- One is needed at each corner of an underwater vehicle's deck, 80 a year; the corners mirror each other.
- Job: ties the corner post to the power hull at the bow and to a cross plate at the stern, and carries a lamp at the two front corners.
- Datum: vehicle centre, x outward, y toward the near end.
- Post below: M5 thread at 214, 180. On the deck above it stands a bracket 14 mm wide, from y 156 to 191.
- Fixing to hull or cross plate, below: M4 at 82, 221.
- Guard's tongue on top, and at the bow a feeler on spacers below: M4 at 212, 212 and 212, 232.
- Lamp foot on top, 36 mm square, centre 176, 224: two M3, 20 mm apart across.
- Side plate's inner face: x 224. Keep x below 60 clear, for a housing that draws out.
- Load: 200 N along y at the hull fixing, from a 5 g knock.
- Fresh and brackish water.

The knock acts in the plane of the deck, so a flat plate takes it edge-on. I use 3 mm 6061-T6, cut by laser.

The main strip is 43 mm deep, from y 200 to 243. With 200 N acting 130 mm from the outer screws, the moment is 26 N·m. On 3 × 43² / 6 = 924 mm³ that is 28 MPa, far below yield.

A finger 26 mm wide runs back along the side plate to y 156.5, so the post's screw and the bracket's foot bear on metal. A 14 mm chamfer eases the inner corner between finger and strip, and all corners are rounded to 2 mm. The inner edge stops at x 72, clear of the housing's way out.

With no bends or countersinks, the same plate turned over fits the opposite hand. One cut pattern therefore serves all four corners; the lamp holes stay empty at the stern.

The model, in CadQuery:

```python
"""Deck plate."""

import cadquery as cq

M3_CLEAR = 3.4
M4_CLEAR = 4.5
M5_CLEAR = 5.5
T = 3  # all frame plates
SIDE_X = 224  # inner face of the side plates
POST = 20
POST_Y = 180
POST_X = SIDE_X - POST / 2
LONG_HOLE = 12
DECK_X, DECK_Y = 72, (200, 243)
FEELER_X = 212
FEELER_SCREW_Y = (212, 232)
CRADLE_Y = 206
CRADLE_TAB_X = 82
BULKHEAD_Y = 125
BULKHEAD_FACE = BULKHEAD_Y + T
STANDOFF_L = 25
TRUSS_Y = BULKHEAD_FACE + STANDOFF_L  # inner face
TOP_LAMP = (176, -265, 246)
LAMP_FOOT_Y = 224
LAMP_FOOT_PITCH = 20

heel, toe = TRUSS_Y + T + 0.5, POST_X - 16
deck = (
    cq.Workplane("XY")
    .polyline([
        (DECK_X, DECK_Y[0]),
        (toe - 14, DECK_Y[0]),
        (toe, DECK_Y[0] - 14),
        (toe, heel),
        (SIDE_X, heel),
        (SIDE_X, DECK_Y[1]),
        (DECK_X, DECK_Y[1]),
    ])
    .close()
    .extrude(T)
    .edges("|Z")
    .fillet(2)
    .faces(">Z")
    .workplane(origin=(0, 0, T))
    .pushPoints([(POST_X, POST_Y)])
    .hole(M5_CLEAR)
    .pushPoints([(CRADLE_TAB_X, CRADLE_Y + T + LONG_HOLE), *[(FEELER_X, y) for y in FEELER_SCREW_Y]])
    .hole(M4_CLEAR)
    .pushPoints([(TOP_LAMP[0] + s * LAMP_FOOT_PITCH / 2, LAMP_FOOT_Y) for s in (1, -1)])
    .hole(M3_CLEAR)
)

result = deck
```
